- Removable cover for one half (the -Y side) of a wafer robot's base. It keeps hands out and, with the fan, the robot's own dust in, and comes off sideways for service.
- Datum: column axis, and top of the base plate as z = 0.
- Top flange: underside at z = 513, an octagon: 240 square, corners cut off along |x| + |y| = 195. The cover stays within it.
- Rear upright: face at x = -118, M4 threads at y = -60.
- Front post: face at x = 118, M4 threads at y = -9. Both have them at z = 38, 258 and 478.
- The other half of the cover lies beyond y = 0.
- Inside, a moving table reaches y = -116, and a fixed guide has its corner at (-75, -115.5).
- A vacuum switch is set from outside, at y = -64, z = 13 on the front.
- Indoor air with abrasive dust; a fan draws air inward through the seams. No load but handling.
- 200 V motor cables run inside. The cover is earthed through upright and post, which are bare aluminium.
- 300 a year.

The cover has to pass 2 mm outside the moving table and still stay inside the flange's octagon. So it follows that octagon: inner faces at 118, outer faces at 119.5.

I cut it from 1.52 mm 5052-H32, which bends well, and give it four 45° bends of 2 mm inside radius. At 300 a year that needs no tool of its own. The bends also stiffen the tall sheet.

It is 512.4 high, which leaves 0.3 at top and bottom, and it stops 0.3 short of the middle. It slides off sideways without catching, and the fan draws inward through these seams. That holds the robot's own dust inside, but fine dust from the room comes in with the air, here and through the hole for the switch.

Six 4.5 mm holes match the M4 threads in upright and post. A 10 mm hole in the front face reaches the switch's button. Powder coat protects the sheet from the dust. It is masked round the six screw holes, on the inside and under the heads, so that bare metal earths the cover through upright and post.

CAD program (FreeCAD, mm):

```python
"""Shell. The half on the -Y side, or with side 1 the half with the panel's window."""

import math
import FreeCAD as App
import Part
from FreeCAD import Vector


def grid(firsts, seconds):
    return [(a, b) for a in firsts for b in seconds]


def mirrored(half):
    """An outline that is symmetric about X, from its half on the +Y side."""
    return [*half, *[(x, -y) for x, y in reversed(half)]]


CLEARANCE = {3: 3.4, 4: 4.5, 5: 5.5, 6: 6.6, 8: 9}  # ISO 273, medium
SHEET = 1.52
PLATE_L = 300
PLATE_W = 250
PLATE_T = 12
BASE_H = 540
FLANGE_T = 15
INNER_H = BASE_H - FLANGE_T - PLATE_T
SHELL_HALF, SHELL_FLAT, SHELL_T, SHELL_BEND, SHELL_GAP = 118, 74, SHEET, 2, 0.3
SHELL_OUT, SHELL_OUT_FLAT = SHELL_HALF + SHELL_T, SHELL_FLAT + SHELL_T * math.tan(math.radians(22.5))
SHELL_ROWS = (38, 258, 478)
SHELL_WINDOW = (-69, 25, 8, 98)  # left, right, bottom, top
UPRIGHT_SHELL_Y = 60
POST_Y = 9
VACUUM_UNIT = {"valve": ((70, -20), 90, 36, 16, 26), "switch": ((70, -64), 90, 24, 24, 26), "filter": ((2, -94), 0, 36, 18, 20)}
SETTING_HOLE = 10  # in the shell, in line with the vacuum switch's setting button
WAY = {"+X": (1, 0, 0), "-X": (-1, 0, 0), "+Y": (0, 1, 0), "-Y": (0, -1, 0), "+Z": (0, 0, 1), "-Z": (0, 0, -1)}


def facing(way, level, points):
    """Places on the face that looks that way and lies at that level; points give the other two coordinates."""
    axis = "XYZ".index(way[1])
    return [(Vector(*point[:axis], level, *point[axis:]), Vector(*WAY[way])) for point in points]


def drill(shape, places, diameter, depth):
    return shape.cut([Part.makeCylinder(diameter / 2, depth, point, -normal) for point, normal in places])


def rounded(points, radius, depth):
    """A prism on the outline, along the vector depth, with its corners rounded."""
    prism = Part.Face(Part.makePolygon([*points, points[0]])).extrude(depth)
    corners = [e for e in prism.Edges if abs(e.tangentAt(e.FirstParameter).dot(depth)) > depth.Length / 2]
    return prism.makeFillet(radius, corners)


def oblong(left, right, low, high):
    return [(left, low), (right, low), (right, high), (left, high)]


def octagon(half, flat):
    return mirrored([(half, flat), (flat, half), (-flat, half), (-half, flat)])


side = -1

height = Vector(0, 0, INNER_H - 2 * SHELL_GAP)
outer = rounded([Vector(x, y, SHELL_GAP) for x, y in octagon(SHELL_OUT, SHELL_OUT_FLAT)], SHELL_BEND + SHELL_T, height)
inner = rounded([Vector(x, y, SHELL_GAP) for x, y in octagon(SHELL_HALF, SHELL_FLAT)], SHELL_BEND, height)
half_space = Part.makeBox(
    2 * PLATE_L, PLATE_W - SHELL_GAP, INNER_H, Vector(-PLATE_L, min(side * SHELL_GAP, side * PLATE_W), 0)
)
shell = outer.cut(inner).common(half_space)
shell = drill(shell, facing("+X", SHELL_OUT, grid([side * POST_Y], SHELL_ROWS)), CLEARANCE[4], SHELL_T)
shell = drill(shell, facing("-X", -SHELL_OUT, grid([side * UPRIGHT_SHELL_Y], SHELL_ROWS)), CLEARANCE[4], SHELL_T)
if side > 0:
    window = [Vector(x, SHELL_HALF, z) for x, z in oblong(*SHELL_WINDOW)]
    shell = shell.cut(rounded(window, 5, Vector(0, SHELL_T, 0)))
else:
    (_, y), *_, switch_height = VACUUM_UNIT["switch"]
    shell = drill(shell, facing("+X", SHELL_OUT, [(y, switch_height / 2)]), SETTING_HOLE, SHELL_T)

result = shell
Part.show(result)
```
